A tilting seat frame rests on one rubber mount. This part joins the two. Positions are from the mount's axis: x across, y forward.

- A rubber cone presses on each face, 80 mm across where it touches. The lower one has a 42 mm spigot, 3.5 mm high, to centre the part.
- Two cross tubes, 30 mm wide, lie on top at y = ±70, with M6 bolts at x = ±50 and ±125.
- Two rails, 30 mm wide, lie on top at x = ±170, with M6 bolts at y = ±55. An M8 stud at y = 0 hangs a link from each.
- The frame is 370 mm wide; stay within it.
- The mount pushes up with 3.2 kN at worst.
- One a year, for a dry room.

The load comes up through the cones and leaves at the inner edges of the cross tubes, at y = ±55. Half the load acts about 20 mm from the middle, so the plate bends with 1.6 kN × 35 mm = 56 N m. Between the side windows and outside the spigot hole, 114 mm of width carries it.

At 4 mm thick that gives 184 MPa. Between the outer cross-tube bolts and the rails the plate works alone: 1.6 kN × 30 mm = 48 N m on the 73 mm of width left there, or 247 MPa, under the 355 of S355. At 3 mm it would be 438 MPa and yield.

A flat plate of 366 × 160 mm reaches both rails and both cross tubes. The laser cuts the outline, the 42 mm centre hole and all bolt holes in one pass, so the pattern needs no jig. Two 76 mm windows at x = ±116 save 0.28 kg.

The part in build123d (millimetres):

```python
"""Pivot plate."""

from build123d import *

Z = Vector(0, 0, 1)
SIDES = {-1: "left", 1: "right"}
TUBE, TUBE_R = 30, 2
HALF = TUBE / 2
CLEAR = {3: 3.4, 4: 4.5, 6: 6.6, 8: 9, 10: 11, 14: 14.5, 16: 16.5}  # clearance hole for each thread
CORNER_R = 2
MOUNT_SPIGOT = 42
PIVOT_T = 4
RAIL_X = 170
FRAME_HALF = RAIL_X + HALF
CROSS_BOLTS = (-125, -50, 50, 125)
PIVOT_PLATE, PIVOT_CROSS, PIVOT_RAIL, PIVOT_WINDOW = 160, 70, 55, (116, 76)


def mirrored(places):
    return [(side * x, y) for x, y in places for side in SIDES]


def grid(width, height):
    return [(i * width / 2, j * height / 2) for i in SIDES for j in SIDES]


def plate(shape, thickness, drilled):
    """A flat piece on z = 0; drilled lists a diameter and its places for each size of hole."""
    with BuildPart() as flat:
        with BuildSketch():
            add(shape)
            for d, places in drilled:
                with Locations(*places):
                    Circle(d / 2, mode=Mode.SUBTRACT)
        extrude(amount=thickness, dir=Z)
    return flat.part


bolts = [(x, side * PIVOT_CROSS) for x in CROSS_BOLTS for side in SIDES] + grid(2 * RAIL_X, 2 * PIVOT_RAIL)
shape = RectangleRounded(2 * (FRAME_HALF - TUBE_R), PIVOT_PLATE, CORNER_R)

result = plate(shape, PIVOT_T, [(MOUNT_SPIGOT, [(0, 0)]), (CLEAR[8], mirrored([(RAIL_X, 0)])), (CLEAR[6], bolts), (PIVOT_WINDOW[1], mirrored([(PIVOT_WINDOW[0], 0)]))])
```
